A robot's figure stands on a thin plastic deck, but its weight and any shove have to reach the metal frame below. This spacer makes the link at each foot screw.

Heights from the frame's top face:
- 0: aluminium frame, with a 9 mm hole.
- 70 to 74 mm: aluminium step plate, 15.5 mm hole, to be carried here.
- 74 to 78 mm: plastic deck skin, 15.5 mm hole. It must not be squeezed.
- 78 mm: underside of the aluminium foot plate.

An M8 screw runs up the middle and is tightened to 15 kN. A 200 N push on the figure adds about 450 N to a screw. There are eight per robot, so 400 a year.

At 400 a year this should be one quick turning job. I use 20 mm bright 6061-T6 bar, drilled 9 mm right through for the screw.

The length is 78.5 mm, which lets the foot plate clamp metal to metal and leaves the deck skin loose. Step plate and skin take 4 mm each above the shoulder. A length of 78 mm would leave just those 8 mm and no gap, so a skin that is slightly thick, or lies on a film of glue, would get squeezed. The extra 0.5 mm is there for both together; the foot plate, and the figure with it, sits that much higher, clear of the skin. The top 8.5 mm is necked to 15 mm and passes both 15.5 mm holes. The shoulder this leaves at 70 mm carries the step plate, which can be bonded on.

The top end is the weakest section. After a 0.5 mm chamfer it is a ring of 14 by 9 mm, or 90 mm². At 15 kN it sees 166 MPa, against a yield of about 240 MPa. The extra 450 N from a push hardly changes that.

The part in CadQuery (millimetres):

```python
"""Foot standoff. Bonded into the step plate, which lies on its shoulder; a foot's screw clamps through it"""

import cadquery as cq

CLEAR = {3: 3.4, 4: 4.5, 5: 5.5, 6: 6.6, 8: 9, 10: 11}  # ISO 273 medium holes
LEAD = 0.5
TUB_TOP = 272
PLATE_T = 8
PLATE_TOP = TUB_TOP + PLATE_T
FRAME_T = 12
FRAME_TOP = PLATE_TOP + FRAME_T
DECK = 370
COVER_T = 4
STEP_T = 4
STEP_Z = DECK - COVER_T - STEP_T
STANDOFF_D = 20
STANDOFF_NECK = 15
SKIN_GAP = 0.5  # between the deck skin and the foot plate, so that the screw doesn't squeeze the skin

STANDOFF_H = DECK + SKIN_GAP - FRAME_TOP
SHOULDER = STEP_Z - FRAME_TOP

standoff = (
    cq.Workplane("XY")
    .circle(STANDOFF_D / 2)
    .extrude(SHOULDER)
    .faces(">Z")
    .workplane()
    .circle(STANDOFF_NECK / 2)
    .extrude(STANDOFF_H - SHOULDER)
    .faces(">Z")
    .edges()
    .chamfer(LEAD)
    .faces(">Z")
    .workplane()
    .hole(CLEAR[8])
)

result = standoff
```
